- A small link between the sprung axle of an aircraft's landing gear and the foot of a thin keel plate above it.
- Axle: 6 mm steel tube, tempered. It may not be drilled, or heated above 300 °C. Where the link sits, it slopes 8.3 degrees from the sideways direction, rising toward the keel plate.
- Keel plate: upright and fore-and-aft, lying against one flat face of the link.
- An M3 bolt joins them, square to the plate, 13 mm ahead of the axle's centre and 18.5 mm above it.
- Motion: the plate has 3 mm of free play round the bolt, so the link carries no landing load within that travel. It must not turn or slide on the axle.
- Outdoors, near engine exhaust.
- Needed: 3 a year.

The axle can't be drilled or welded, so the link has to grip it from outside at low heat. Soft solder does that, and mild steel takes it readily where aluminium wouldn't.

I cut the link from 4 mm sheet by laser. That thickness gives the solder a sleeve of about 75 mm² round the tube (π x 6 x 4). The axle hole is 6.2 mm, which leaves 0.1 mm all round for solder. It is drilled on a slant of 8.3 degrees, so the flat face stands parallel to the keel plate although the axle slopes.

The outline is a plain slot shape, 13 mm wide, between the two centres 22.6 mm apart. It leaves at least 3.1 mm of steel round the axle, where the slanted hole comes out lowest, and 4.9 mm beside the 3.2 mm bolt hole. The link is tumbled before soldering and painted afterwards.

The part in FreeCAD (millimetres):

```python
"""Keel lug. Soldered on the axle.

x: forward, y: up, z: right, toward the keel plate, which lies on the face at z = 4.
x and y count from the aircraft's origin; the axle's centre is at (-57, 76.5).
"""

from math import atan2, cos, sin, tan
import FreeCAD as App
import Part
from FreeCAD import Vector

CLEAR = {2: 2.2, 2.5: 2.7, 3: 3.2, 4: 4.3, 6: 6.4}
LEG_D = 6
AXLE_Y = -57
AXLE_KNEE = 240
AXLE_CROWN = 78
MAIN_WHEEL = (86, 28, 28)
KEEL_X = -8
KEEL_BOLT = (-44, 95)
LUG_SHEET, LUG_W, LUG_HOLE = 4, 13, LEG_D + 0.2


def pin(d, start, end):
    reach = end - start
    return Part.makeCylinder(d / 2, reach.Length, start, reach)


AXLE_Z = MAIN_WHEEL[0] / 2
AXLE_SLOPE = atan2(AXLE_CROWN - AXLE_Z, AXLE_KNEE)
LUG_EYE = Vector(AXLE_Y, AXLE_CROWN + (KEEL_X - LUG_SHEET / 2) * tan(AXLE_SLOPE), LUG_SHEET / 2)
LUG_SLANT = Vector(0, sin(AXLE_SLOPE), cos(AXLE_SLOPE))

eye, bolt = Vector(LUG_EYE.x, LUG_EYE.y, 0), Vector(*KEEL_BOLT, 0)
along = (bolt - eye).normalize() * (LUG_W / 2)
side = Vector(-along.y, along.x, 0)
outline = Part.Wire([
    Part.Arc(eye + side, eye - along, eye - side).toShape(),
    Part.LineSegment(eye - side, bolt - side).toShape(),
    Part.Arc(bolt - side, bolt + along, bolt + side).toShape(),
    Part.LineSegment(bolt + side, eye + side).toShape(),
])
lug = Part.Face(outline).extrude(Vector(0, 0, LUG_SHEET))
lug = lug.cut(Part.makeCylinder(CLEAR[3] / 2, LUG_SHEET, bolt))
lug = lug.cut(pin(LUG_HOLE, LUG_EYE - LUG_SLANT * LUG_SHEET, LUG_EYE + LUG_SLANT * LUG_SHEET))

result = lug
Part.show(result)
```
